- Floor of a film carriage: carries a reel of stretch film and the lower ends of three upright rollers.
- Datum: the near front corner of the carriage's upright back; x runs rearward, y toward the pallet. The back is 3 mm sheet, 220 wide along y, and stands on this part. Its near edge has a flange 35 deep.
- Reel spindle at (163, 48), held by an M10 screw from below. Its hub is 95 across.
- Rollers, each held by an M6 screw from below: 60 across at (58, 197), 32 across at (42, 130) and (23, 258).
- It sinks through a deck opening with corners at (−4, −6), (83, −94), (223, −94), (305, −12) and (389, 318). Nothing may reach past y = 320.
- Load: a 160 N reel, three times that over sills.
- 300 a year.

The reel hangs 160 mm behind the back's sheet, so its 160 N make 25.6 N m at the weld. Over 220 mm of 4.76 plate that is 31 MPa, and about 92 over a sill. In 3 mm sheet the sill would bring it to some 225 MPa, right at the yield of S235. So it is 4.76 mm plate, welded under the back.

It stays flat, with no folded rim, because the carriage must sink close to the floor. A laser cuts outline and holes in one go.

The outline is a belt drawn tight round what it carries: a radius of 64 under the reel's hub, 40 at the braked roller's corner and 6 at the two front corners. That covers every roller from below, has no sharp corner, and passes the deck's edge by about 10 mm at its near front corner.

The holes are 11 for the spindle and 6.6 for the three rollers.

The model, in build123d:

```python
"""Shelf. The brief's datum lies at x = 185, y = -24 here; the back stands on the top face, at z = 0."""

from build123d import *

PLATE = 4.76
CLEAR = {5: 5.5, 6: 6.6, 8: 9, 10: 11, 12: 13}  # clearance holes
SLIDER_X = 185
CARRIAGE_NEAR = -24
PLATES_FAR = 252
REEL, SHELF_R = (348, 24), 64
BRAKE_ROLLER = (243, 173)
GUIDES = [(227, 106), (208, 234)]
HOUSING_R = 40

with BuildPart() as shelf:
    with BuildSketch():
        with Locations(REEL):
            Circle(SHELF_R)
        with Locations((SLIDER_X + 6, CARRIAGE_NEAR + 6), (SLIDER_X + 6, PLATES_FAR - 6)):
            Circle(6)
        with Locations((BRAKE_ROLLER[0], PLATES_FAR - HOUSING_R)):
            Circle(HOUSING_R)
        make_hull()
    extrude(amount=-PLATE)
    with Locations(BRAKE_ROLLER, *GUIDES):
        Hole(CLEAR[6] / 2)
    with Locations(REEL):
        Hole(CLEAR[10] / 2)

result = shelf.part
```
